Half of the track rollers under a set of small carriages stand on fixed axles, and those axles decide where the carriage runs. From the roller's outer face, its inner ring (bore 8 mm, 12.5 mm across) takes up 0 to 11 mm and a loose spacer 11 to 13 mm. There the aluminium carriage begins, with a reamed 8 mm seat down to 19 mm and an M8 thread from there to its far face at 30 mm, which must stay flat. The guide rod runs 14 mm from the roller's axis and pushes along that axis with 106 N in service, and about 500 N if somebody shoves the machine. The axle is tightened from the roller's outer face with a hand key. Indoor use; 1,600 a year.

The axle is a shoulderless screw that clamps ring and spacer against the carriage. A shove bends it with 500 x 14 = 7 N m, or at most 7,000 / 26.5 mm³ = 264 MPa at the thread's root. Tightening to 10 N m adds about 6 kN of pull. Bar of 42CrMo4, bought toughened to 30 HRC, takes both and can still be threaded and turned, so no heat treatment follows. Zinc plating is enough indoors.

The shank is 7.98 mm thick and 29 mm long, so it ends 1 mm under the carriage's far face. Its first 15.5 mm are plain: they centre the ring and enter the reamed seat by 2.5 mm. The M8 thread follows, with 9 mm of full thread in engagement.

The head is 12 mm across, just less than the inner ring, so it cannot rub on the turning part, and only 2 mm high. A 4 mm hexagon socket therefore runs 4 mm deep, through the head into the shank. It is drilled 1 mm deeper to leave room for the broach's chips.

The part in FreeCAD (millimetres):

```python
"""Roller axle."""

import math

import FreeCAD as App
import Part
from FreeCAD import Vector

AXLE_D = 7.98
AXLE_LENGTH = 29
AXLE_HEAD_H = 2
AXLE_SOCKET = 4
AXLE_SOCKET_DEPTH = 4
AXLE_TIP = 0.8
COLLAR_D = 12  # of the head, where it clamps the inner ring

axle = Part.makeCylinder(AXLE_D / 2, AXLE_LENGTH)
tip = [e for e in axle.Edges if e.CenterOfMass.z > AXLE_LENGTH - 0.001]
axle = axle.makeChamfer(AXLE_TIP, tip)

bottom = Vector(0, 0, -AXLE_HEAD_H)
head = Part.makeCylinder(COLLAR_D / 2, AXLE_HEAD_H, bottom)
axle = axle.fuse(head).removeSplitter()

corner_r = AXLE_SOCKET / 2 / math.cos(math.radians(30))
corners = [
    Vector(
        corner_r * math.cos(math.radians(60 * i)),
        corner_r * math.sin(math.radians(60 * i)),
        -AXLE_HEAD_H,
    )
    for i in range(6)
]
hexagon = Part.Face(Part.makePolygon(corners + [corners[0]]))
socket = hexagon.extrude(Vector(0, 0, AXLE_SOCKET_DEPTH))
axle = axle.cut(socket).removeSplitter()

bore = Part.makeCylinder(AXLE_SOCKET / 2, AXLE_SOCKET_DEPTH + 1, bottom)
result = axle.cut(bore).removeSplitter()
Part.show(result)
```
